A pipette's handle needs an inner frame that carries its mechanism. Sizes are in mm, heights from the grip's lower edge, X forward from the plunger axis:
- coupling nut M18×1, −8.5 to −0.2, round a 14.46 turning journal that reaches 4
- calibration nut M14×0.5, 10.7 to 15.2, with an O-ring 14.9 across below its thread; screwdriver access in front at 15.4
- knurled brass nut 10.08, 31.3 to 43.3, with a 12 flange below, pushed down by up to 340 N
- counter rings 16.2, 43.3 to 66; pinion axle 1.5 at X −10.5
- collet with flats 12 apart, standing at 68.4
- lever stem, 15 at 98.2 to 14.2 at 76.9
- stop pin 2.5×18 along X, at Y 2.9, height 94.95
- ejector rod 3 at X −16.5
- shells, 21 wide inside: ribs 1.4 to 2.9; snap tabs, inner faces 17.6 apart, at 10 and 79 (rear, windows ending at X 1.35), 20 and 72 (front, windows ending at X −6.35); a rib of the front shell at X 9.2 that keeps the stop pin in

Steam at 121 °C; 5,000 a year.

One moulding holds all these seats in line. I chose PPSU because it stays stiff in 121 °C steam. Moulding can't hold the closest fits, so the lower bore and nut seat are reamed, the calibration thread tapped and the pin hole drilled.

- **Lower bore, 14.5 mm:** it gives the journal 0.04 mm of play and squeezes the 1 mm O-ring by 0.2 mm. The M14 nut passes through it to its thread.
- **Nut seat, 10 mm:** the nut enters from below, so only the press fit resists 340 N. Over 12 mm that is 340 / (π × 10 × 12) = 0.9 MPa.
- **Counter bay:** it is open in front for the rings and behind for the pinions, between 2.1 mm bulkheads.
- **Tails:** the bulkheads run back to guide the ejector rod at two places, 27.2 mm apart over their outer faces.
- **Upper bore:** it narrows from 15.2 to 14.6 mm, which lets the mould's core out.
- **Pin hole:** it is blind behind, so the pin can leave only forward.

CAD program (FreeCAD, mm):

```python
"""Frame."""

from math import asin, pi, radians, tan
import FreeCAD as App
import Part
from FreeCAD import Vector

WALL, DRAFT, PLAY = 1.5, 0.6, 0.1  # moulded wall, draft in degrees, clearance a side
PIN_TIGHT = 0.015
LEAN = tan(radians(DRAFT))
LEAD = 0.8
TURNS = 18
RISE = TURNS * LEAD
OVERRUN = 0.5
GRIP_Z = 119.5
SEAM_X = -2.5
FLOOR_H = 1.4  # rib between the frame's flanges
TAB_Y = 8.8
CATCH_L = 3.8
BARB, BARB_L, BARB_W = 0.4, 1.6, 2.4
REAR_TABS, FRONT_TABS = (10, 79), (20, 72)
TUBE_R, FLANGE_R, CAGE_R, FRAME_TOP, STEM_SEAT = 8.6, 9.6, 9.8, 98.2, (7.3, 7.6)
SPIGOT_D = 18
SPIGOT_L = 8.5
JOURNAL_D = 14.5
LEAD_IN = (0.3, 0.8)  # it takes the calibration nut's O-ring in, and clears the corner at the turning journal's foot
BAY_H, BAY_TOP, BAY_R, BULKHEAD, TAIL_W = 43.3, 66.3, 8.4, 2.1, 8.4
DECK_H = BAY_TOP + BULKHEAD
SHANK_L = 30.5
NUT_D = 10
NUT_L = 12
NUT_FLANGE_D = 12
NUT_NOSE_L = 4.7
SCREW_H = BAY_H + NUT_NOSE_L + OVERRUN * LEAD
DOWEL_D, DOWEL_L, DOWEL_Y, DOWEL_HOLE = 2.5, 18, 2.9, 2.55  # stops the screw at the top, holds the lock lever in and ends its swing
DOWEL_H = SCREW_H + SHANK_L + RISE + OVERRUN * LEAD + DOWEL_D / 2
CAL_H = 5.9
CAL_D = 14
CAL_PITCH = 0.5
CAL_L = 10.3
CAL_TAPPED = (10.7, 15.2)
CROWN_SLOT_L = 1.6
PORT_H = CAL_H + CAL_L - CROWN_SLOT_L / 2
PORT_SLOT = (6, 2.6)
MODULE = 0.75
RING_TEETH = 20
PINION_TEETH = 8
AXLE_X = -MODULE * (RING_TEETH + PINION_TEETH) / 2
AXLE_D = 1.5
RING_H = BAY_H
RING_PITCH = 7.5
DRUM_R = 8.1
PINION_H = 3.7
PINION_HUB_D = 3.4
COLLET_T = 1.4
COLLET_AF = 12
EJECT_X, EJECT_ROD_D, POST_D = -16.5, 3, 5.6
COUPLING_Z = GRIP_Z - 0.2


def outline(*points):
    """A closed wire through the given points."""
    corners = [Vector(*p) for p in points]
    return Part.makePolygon(corners + corners[:1])


def revolved(*points):
    """A solid about Z from its half section (radius, height)."""
    section = Part.Face(outline(*((r, 0, h) for r, h in points)))
    return section.revolve(Vector(0, 0, 0), Vector(0, 0, 1), 360)


def block(x, y, z):
    """A box between the given pairs of coordinates."""
    return Part.makeBox(*(abs(b - a) for a, b in (x, y, z)), Vector(min(x), min(y), min(z)))


def between_bulkheads():
    """The space between the counter's floor and ceiling, which open out to front and back."""
    rise = 20 * LEAN
    side = [(-DRUM_R - 20, rise), (-DRUM_R, 0), (20 - DRUM_R, rise)]
    section = outline(*((x, -12, BAY_H - h) for x, h in side), *((x, -12, BAY_TOP + h) for x, h in side[::-1]))
    return Part.Face(section).extrude(Vector(0, 24, 0))


def counter_bay():
    """The room for the rings: open to the window in front and to the pinions behind."""
    z = BAY_H - 1
    circle = Part.Circle(Vector(0, 0, z), Vector(0, 0, 1), BAY_R)
    turn = asin(TAIL_W / 2 / BAY_R)
    left = Part.ArcOfCircle(circle, pi / 2, pi - turn).toShape()
    right = Part.ArcOfCircle(circle, pi + turn, 3 * pi / 2).toShape()
    tail = Part.makePolygon([left.valueAt(left.LastParameter), Vector(AXLE_X, TAIL_W / 2, z),
                             Vector(AXLE_X, -TAIL_W / 2, z), right.valueAt(right.FirstParameter)])
    side = [(0, BAY_R), (3, BAY_R + 3 * LEAN), (3, 11), (11, 11)]
    window = Part.makePolygon([Vector(x, -y, z) for x, y in side] + [Vector(x, y, z) for x, y in side[::-1]])
    profile = Part.Wire([left] + tail.Edges + [right] + window.Edges)
    return Part.Face(profile).extrude(Vector(0, 0, BAY_TOP - BAY_H + 2)).common(between_bulkheads())


def make_frame(drilled=True):
    foot, low, core_r, (start, end) = COUPLING_Z - GRIP_Z, BAY_H - BULKHEAD, (CAL_D - CAL_PITCH) / 2, CAL_TAPPED
    seat_r, stem_r, groove = JOURNAL_D / 2, STEM_SEAT[0], (FLOOR_H - PLAY, FLOOR_H + WALL + PLAY)

    # The tails carry the pinion axle and guide the ejector rod
    post_r = POST_D / 2 + 0.3
    sides = Part.makePolygon([Vector(EJECT_X, -post_r, low), Vector(-8, -TAIL_W / 2, low),
                              Vector(-8, TAIL_W / 2, low), Vector(EJECT_X, post_r, low)])
    post = Part.Arc(Vector(EJECT_X, post_r, low), Vector(EJECT_X - post_r, 0, low), Vector(EJECT_X, -post_r, low)).toShape()
    tails = Part.Face(Part.Wire(sides.Edges + [post])).extrude(Vector(0, 0, DECK_H - low))
    tails = tails.cut(Part.makeCylinder(EJECT_ROD_D / 2 + 0.15, DECK_H - low + 2, Vector(EJECT_X, 0, low - 1)))
    tails = tails.cut(between_bulkheads())

    part = revolved((seat_r, LEAD_IN[1] - SPIGOT_L), (seat_r + LEAD_IN[0], -SPIGOT_L),
                    (SPIGOT_D / 2, -SPIGOT_L), (SPIGOT_D / 2, foot), (FLANGE_R, foot), (FLANGE_R, groove[0]),
                    (TUBE_R, groove[0]), (TUBE_R, groove[1]), (FLANGE_R, groove[1]), (FLANGE_R, groove[1] + WALL), (TUBE_R, groove[1] + WALL),
                    (TUBE_R, low - 0.3), (CAGE_R, low), (CAGE_R, DECK_H), (TUBE_R, DECK_H + 0.3), (TUBE_R, FRAME_TOP),
                    (STEM_SEAT[1], FRAME_TOP), (stem_r, DECK_H), (NUT_D / 2, DECK_H), (NUT_D / 2, BAY_H - NUT_L), (NUT_FLANGE_D / 2 + PLAY, BAY_H - NUT_L),
                    (core_r - 0.18, end + 3.1), (core_r, end + 3), (core_r, end), (CAL_D / 2, end), (CAL_D / 2, start), (seat_r, start))
    for side in (-1, 1):  # flats that key the collet
        part = part.fuse(block((side * (COLLET_AF / 2 + PLAY), side * (stem_r + 0.1)), (-4, 4), (DECK_H, DECK_H + COLLET_T)))
    part = part.removeSplitter()
    part = part.cut(counter_bay())
    part = part.cut(block((0, CAGE_R), (-PORT_SLOT[0] / 2, PORT_SLOT[0] / 2), (PORT_H - PORT_SLOT[1] / 2, PORT_H + PORT_SLOT[1] / 2)))
    part = part.cut(block((TUBE_R - PLAY / 2, 12), (-12, 12), (low - 0.3, DECK_H + 0.3)))
    part = part.fuse(tails).removeSplitter()
    hubs = Part.makeCylinder(PINION_HUB_D / 2, DECK_H - low, Vector(AXLE_X, 0, low))
    hubs = hubs.cut(Part.makeCylinder(PINION_HUB_D, 2 * (RING_PITCH + PLAY), Vector(AXLE_X, 0, RING_H + PINION_H)))
    part = part.fuse(hubs).removeSplitter()
    part = part.cut(Part.makeCylinder((AXLE_D - PIN_TIGHT) / 2, DECK_H - low, Vector(AXLE_X, 0, low)))

    # Barbs for the shells' tabs
    core = Part.makeCylinder(TUBE_R - 0.5, FRAME_TOP)
    barbs = []
    for heights, way in ((REAR_TABS, 1), (FRONT_TABS, -1)):
        catch = SEAM_X + way * CATCH_L
        for h, side in ((h, side) for h in heights for side in (-1, 1)):
            points = [(catch, side * 5), (catch, side * (TAB_Y + BARB)), (catch - way * 0.4, side * (TAB_Y + BARB)),
                      (catch - way * BARB_L, side * (TUBE_R + PLAY)), (-1, side * (TUBE_R - PLAY)), (-1, side * 8)]
            profile = Part.Face(outline(*((x, y, h - BARB_W / 2) for x, y in points)))
            barbs.append(profile.extrude(Vector(0, 0, BARB_W)).cut(core))
    part = part.multiFuse(barbs).removeSplitter()

    reach = CATCH_L - SEAM_X
    for h in FRONT_TABS:
        ends = []
        for x, growth in ((SEAM_X - CATCH_L, 0), (SEAM_X - CATCH_L + reach, reach * LEAN)):
            y, z = TUBE_R - 2 * PLAY + growth, BARB_W / 2 + growth
            ends.append(outline((x, -y, h - z), (x, y, h - z), (x, y, h + z), (x, -y, h + z)))
        part = part.fuse(Part.makeLoft(ends, True, True).cut(core))
    for way, end in ((1, -DOWEL_L / 2 - 2.2), (-1, DOWEL_L / 2)):  # bosses for the stop pin, whose hole ends blind behind
        boss = Part.makeCone(DOWEL_D, DOWEL_D + 6 * tan(radians(1)), 6, Vector(end, DOWEL_Y, DOWEL_H), Vector(way, 0, 0))
        part = part.fuse(boss.cut(core))
    part = part.removeSplitter()
    if drilled:
        hole = revolved((0, -0.3 * DOWEL_HOLE), (DOWEL_HOLE / 2, 0), (DOWEL_HOLE / 2, DOWEL_L + 1), (0, DOWEL_L + 1))
        hole.Placement = App.Placement(Vector(-DOWEL_L / 2 - PLAY, DOWEL_Y, DOWEL_H), App.Rotation(Vector(0, 1, 0), 90))
        part = part.cut(hole)
    return part


result = make_frame()
Part.show(result)
```
